- Job: stiffen the sheet-steel hull of a tracked load carrier where the turning deck stands on its roof, and lead that load to the side walls.
- Datum: hull centreline x = 0, top of the hull floor z = 0.
- Side walls: inner faces at x = ±199.1. Roof underside at z = 342.5, with inside corners of radius 6.5.
- Load: 3.2 kN down through the roof at each of x = ±83.
- Track frames hang on pads outside the walls, from z = 14 to 184, in line with the rib.
- A battery pack slides through lengthwise: 340 wide, up to z = 275 with its cables.
- A cable comb is fixed to one face by two M4 screws at x = -100 and 25, z = 315.6.
- Dry inside; the hull is welded and painted.
- 300 a year.

The rib has to bridge the roof and still let the batteries through, so it is a portal: a beam 45 mm deep on two legs 24 mm wide. The legs leave 5 mm on each side of the pack.

Taking the beam alone, supported at the middles of its legs, the moment is 3.2 kN x 104 mm = 333 N m. With a section of 9.53 x 45² / 6 = 3,216 mm³ that gives 103 MPa. S355 leaves more than three times that for jolts.

The whole portal is laser-cut in one piece, so no weld sits at the inner corners, which have a radius of 10 mm. The outer top corners follow the hull's 6.5 mm bend, so that the rib can be welded along roof and walls. The comb's two holes are tapped in the plate. They lie about 4 mm from the beam's mid-depth, where bending stress is low.

CAD program (build123d, mm):

```python
"""Hull rib, drawn flat: x across the hull, y up from the ground, z through the plate.

The top of the hull floor, z = 0 in the brief, is y = 73.42 here.
"""

from build123d import *

BASE = (Align.CENTER, Align.CENTER, Align.MIN)
DECK_TOP = 517
SKIN_T = 3.04
UNDER = DECK_TOP - SKIN_T
BEAM_H = 38.1
SLEW_RING_H = 30
SLEW_STEP = 5
RING_PLATE_T = 9.5
RING_PLATE_Z = UNDER - BEAM_H - RING_PLATE_T
SLEW_Z = RING_PLATE_Z - SLEW_RING_H - SLEW_STEP
SEAT_T = 12
HULL_W = 405
HULL_TOP = SLEW_Z - SEAT_T
SHELL_T, SHELL_R = 3.42, 6.5
WALL_X, ROOF_Z = HULL_W / 2 - SHELL_T, HULL_TOP - SHELL_T
BELLY_Z = 70
BELLY_T = 3.42
FLOOR_Z = BELLY_Z + BELLY_T
RIB_T = 9.53
RIB_LEG = 24
RIB_BEAM = 45
COMB_SCREWS = [(x, 389) for x in (-100, 25)]


def outline(points, radii=(), plane=Plane.XY):
    """A polygon; radii gives the fillet of each corner in turn."""
    with BuildSketch() as sketch:
        with BuildLine():
            Polyline(*points, close=True)
        make_face()
        for point, radius in zip(points, radii):
            if radius:
                fillet(sketch.vertices().sort_by_distance((*point, 0))[0], radius)
    face = sketch.face()
    return plane * (face if face.normal_at().Z > 0 else -face)


def rounds(points, d, z0, z1, plane=Plane.XY, mode=Mode.ADD):
    """Cylinders along the plane's normal, from z0 to z1."""
    with Locations(*[plane.location * Pos(x, y, min(z0, z1)) for x, y in points]):
        Cylinder(d / 2, abs(z1 - z0), align=BASE, mode=mode)


def holes(points, d, z0, z1, plane=Plane.XY):
    rounds(points, d, z0, z1, plane, Mode.SUBTRACT)


inner, beam = WALL_X - RIB_LEG, ROOF_Z - RIB_BEAM
points = [(WALL_X, ROOF_Z), (-WALL_X, ROOF_Z), (-WALL_X, FLOOR_Z), (-inner, FLOOR_Z), (-inner, beam), (inner, beam), (inner, FLOOR_Z), (WALL_X, FLOOR_Z)]
with BuildPart() as part:
    extrude(outline(points, [SHELL_R, SHELL_R, 0, 0, 10, 10]), RIB_T)
    holes(COMB_SCREWS, 4, 0, RIB_T)

result = part.part
```
